This part closes the belly of a small tracked robot and carries its circuit boards, so that they come out together. 20 a year.

Datum: middle of the hull, x across, y aft, in mm.
- It lies between side plates 246 apart, under a hull 556 long, on a soft gasket, with a steel ring 1 thick round each hull screw to set the gap.
- Hull threads, M3: x ±117.5 at y −272.5, −175, −88, −26, 64, 153, 210, 272.5; x ±40 at y −26, 64, 153, 272.5; (±20, −272.5); (−20, −168).
- Hull drains, 5 wide: x ±116.5 at y −34 and 220.
- Board screws, M3: ±30, ±32 round (−72, −94), (0, −94) and (72, −94); (±91, 52), (−76, −14), (68, −14), (0, 19); x −1 and 91 at y 76.5 and 140.5; x −83 and −41 at y 188; x −74 and −42 at y 108; (±44, 250).
- Boards sit 4 above it.
- Stones push up with 300 N. Rain and mud below.

The belly has to be flat for its gasket, shed water and take stones, so one flat sheet does it. I use 2 mm 5052-H32: it resists corrosion, and it is soft enough for self-clinching standoffs. Blind ones keep water out at the board screws.

The sheet is 245.4 × 556 mm, which leaves 0.3 mm to each side plate. It is laser-cut and anodised.

It has 27 holes of 3.4 mm for the hull's screws. Seven of them are away from the rim, and there the hull takes a stone's push before the sheet reaches the boards. The widest free area is under the three front boards. They stand on the sheet and bend with it, so a test under 300 N has to show two things: that between a board's standoffs the sheet doesn't close the 4 mm gap, and that the boards and their solder joints bear the bending.

Another 27 holes of 4.2 mm take the standoffs. They are drilled, because clinching needs a true hole. Four 5 mm holes continue the drains.

CAD program (CadQuery, mm):

```python
"""Electronics tray."""

import cadquery as cq

HULL_X = 123
TRAY_T = 2
FRONT_Y = -278
BACK_Y = 278
ROOF_RIB_Y = -168
ROOF_PILLAR_X = -20
FLOOR_RIBS_Y = (-26, 64, 153)
PILLARS_X = (-40, 40)
LAND_W = 13
DRAINS_Y = (-34, 220)
DRAIN_D = 5
RIM_INSET = 5.5
RIM_X = HULL_X - RIM_INSET
FRONT_RIBS_Y = (-175, -88)
FRONT_ENDS_X = (-20, 20)
RIM_ENDS_X = (-40, 40)
FRONT_TRAY_SCREWS = ([(s * RIM_X, y) for s in (-1, 1) for y in (FRONT_Y + RIM_INSET, *FRONT_RIBS_Y)]
                     + [(x, FRONT_Y + RIM_INSET) for x in FRONT_ENDS_X] + [(ROOF_PILLAR_X, ROOF_RIB_Y)])
PILLARS = [(x, y) for x in PILLARS_X for y in FLOOR_RIBS_Y]
FLOOR_TRAY_SCREWS = [(s * RIM_X, y) for s in (-1, 1) for y in (*FLOOR_RIBS_Y, 210)] + PILLARS
DRAINS = [(s * (HULL_X - LAND_W / 2), y) for s in (-1, 1) for y in DRAINS_Y]
REAR_TRAY_SCREWS = [(x, BACK_Y - RIM_INSET) for x in (-RIM_X, *RIM_ENDS_X, RIM_X)]
TRAY_SCREWS = FRONT_TRAY_SCREWS + FLOOR_TRAY_SCREWS + REAR_TRAY_SCREWS
STANDOFF_D = 4.2
DRIVER_SIZE, DRIVERS_AT = (68, 72), [(-72, -94), (0, -94), (72, -94)]  # the three front boards: right, middle, left
POWER_AT = (0, 19)
POWER_HOLES = [(-91, 33), (91, 33), (-76, -33), (68, -33), (0, 0)]
COMPUTER_SIZE, COMPUTER_AT = (100, 72), (45, 108.5)
SWITCH_SIZE, SWITCH_AT = (50, 50), (-62, 188)
SENSOR_SIZE, SENSOR_AT = (40, 34), (-58, 108)
RADIO_SIZE, RADIO_AT = (96, 28), (0, 250)
CLEARANCE = {3: 3.4, 4: 4.5, 5: 5.5}


def corners(size, inset=4):
    """Mounting holes of a board."""
    return [(a * (size[0] / 2 - inset), b * (size[1] / 2 - inset)) for a in (-1, 1) for b in (-1, 1)]


def two_ears(size):
    return [(a * (size[0] / 2 - 4), 0) for a in (-1, 1)]


BOARD_SCREWS = [(at[0] + x, at[1] + y) for at, holes in
                [*((at, corners(DRIVER_SIZE)) for at in DRIVERS_AT), (POWER_AT, POWER_HOLES),
                 (COMPUTER_AT, corners(COMPUTER_SIZE)), (SWITCH_AT, two_ears(SWITCH_SIZE)),
                 (SENSOR_AT, two_ears(SENSOR_SIZE)), (RADIO_AT, two_ears(RADIO_SIZE))] for x, y in holes]


tray = (
    cq.Workplane("XY")
    .box(2 * (HULL_X - 0.3), BACK_Y - FRONT_Y, TRAY_T, centered=(True, True, False))
    .edges("|Z").fillet(2)
    .faces(">Z").workplane(origin=(0, 0, 0))
    .pushPoints(TRAY_SCREWS).hole(CLEARANCE[3])
    .pushPoints(BOARD_SCREWS).hole(STANDOFF_D)
    .pushPoints(DRAINS).hole(DRAIN_D)
)

result = tray
```
